Two ball bearings of a fan motor, 4 × 9 × 4 mm, need one common seat. Measured up from the lower bearing's lower face, they lie at 0 to 4 and 12.8 to 16.8 mm. A spring pushes the lower inner ring up and the upper one down with 5 N, and the outer rings must take that. Radial play in the bearings is only 5 to 10 µm, so the fit may not use it up.

Round the tube sits a stator stack with an 11.06 mm bore, from −0.7 to 8.3 mm; it is slid on from below and needs a stop. A circuit board with a 13.5 mm hole lies at 12.4 to 13.6 mm. The plastic housing is moulded round the tube from 13.8 to 17.3 mm and holds it there. An 8.4 mm sleeve on the rotor reaches up to −0.5 mm. The 73 g rotor sees 20 g shocks. Quantity: 200,000 a year.

Both seats must be true to each other, so I turn the tube from free-cutting brass C360 and cut them in one chucking.

The seats are 8.995 mm, a transition fit that leaves the bearings most of their play. Between them the bore narrows to 8 mm. That makes a shoulder above the lower bearing and one below the upper, which is where the spring's force pushes the outer rings.

Outside, the lower part is 11 mm and leaves 0.03 mm all round for glue under the stack. The wall over the lower seat is 1 mm. At 8.3 mm the tube steps up to a 13 mm head: the step stops the stack, and the head passes the board and gives the housing more to hold. The tube runs from −1.2 to 17.3 mm; the rotor's sleeve enters the lower seat with 0.3 mm to spare. Chamfers of 0.3 mm lead the bearings in.

With a smooth head, only the plastic's shrinkage would keep the tube from turning or being pulled down out of the housing, and in a 20 g shock the rotor alone pulls with 14 N. So the head has a straight knurl of 0.8 mm pitch from 14.5 to 16.5 mm, rolled before the seats are bored. Its 50 notches are 0.3 mm deep and closed at both ends, so the plastic in them holds against pull as well as turning: their ends bear on 4.5 mm² of it, which 14 N loads with only 3 MPa. The band is first turned to 12.75 mm, and rolling raises its crests to about 13 mm.

The model, in CadQuery:

```python
"""Bearing tube. The lower bearing's lower face is at z = 13.2."""

import cadquery as cq

TIGHT = 0.01
BEARING_D = 9
BEARING_W = 4
BEARINGS_Z = (13.2, 26)
CHAMFER = 0.3
TUBE_Z, TUBE_D, TUBE_HEAD_D, TUBE_WAIST_D, SEAT_D = (12, 30.5), 11, 13, 8, BEARING_D - TIGHT / 2  # a transition fit that leaves the bearings their play
SHEETS = 18
SHEET_T = 0.5
STACK_Z = 12.5
STACK_H = SHEETS * SHEET_T
STACK_TOP = STACK_Z + STACK_H
KNURL_Z, KNURLS, KNURL_DEEP = (27.7, 29.7), 50, 0.3  # straight, 0.8 mm pitch; it ends inside the housing's plastic


def turned(*profile):
    """A round piece from its (diameter, z) corners."""
    return (
        cq.Workplane("XZ")
        .polyline([(d / 2, z) for d, z in profile])
        .close()
        .revolve(360, (0, 0), (0, 1))
    )


(low, high), lower, upper = TUBE_Z, BEARINGS_Z[0] + BEARING_W, BEARINGS_Z[1]

result = turned((SEAT_D + 2 * CHAMFER, low), (TUBE_D - 2 * CHAMFER, low), (TUBE_D, low + CHAMFER), (TUBE_D, STACK_TOP), (TUBE_HEAD_D, STACK_TOP), (TUBE_HEAD_D, high),
              (SEAT_D + 2 * CHAMFER, high), (SEAT_D, high - CHAMFER), (SEAT_D, upper), (TUBE_WAIST_D, upper),
              (TUBE_WAIST_D, lower), (SEAT_D, lower), (SEAT_D, low + CHAMFER))

# the knurl's notches, closed at both ends
notches = (
    cq.Workplane("XY", origin=(0, 0, KNURL_Z[0]))
    .polarArray(TUBE_HEAD_D / 2, 0, 360, KNURLS)
    .polygon(4, 2 * KNURL_DEEP)
    .extrude(KNURL_Z[1] - KNURL_Z[0])
)
result = result.cut(notches)
```
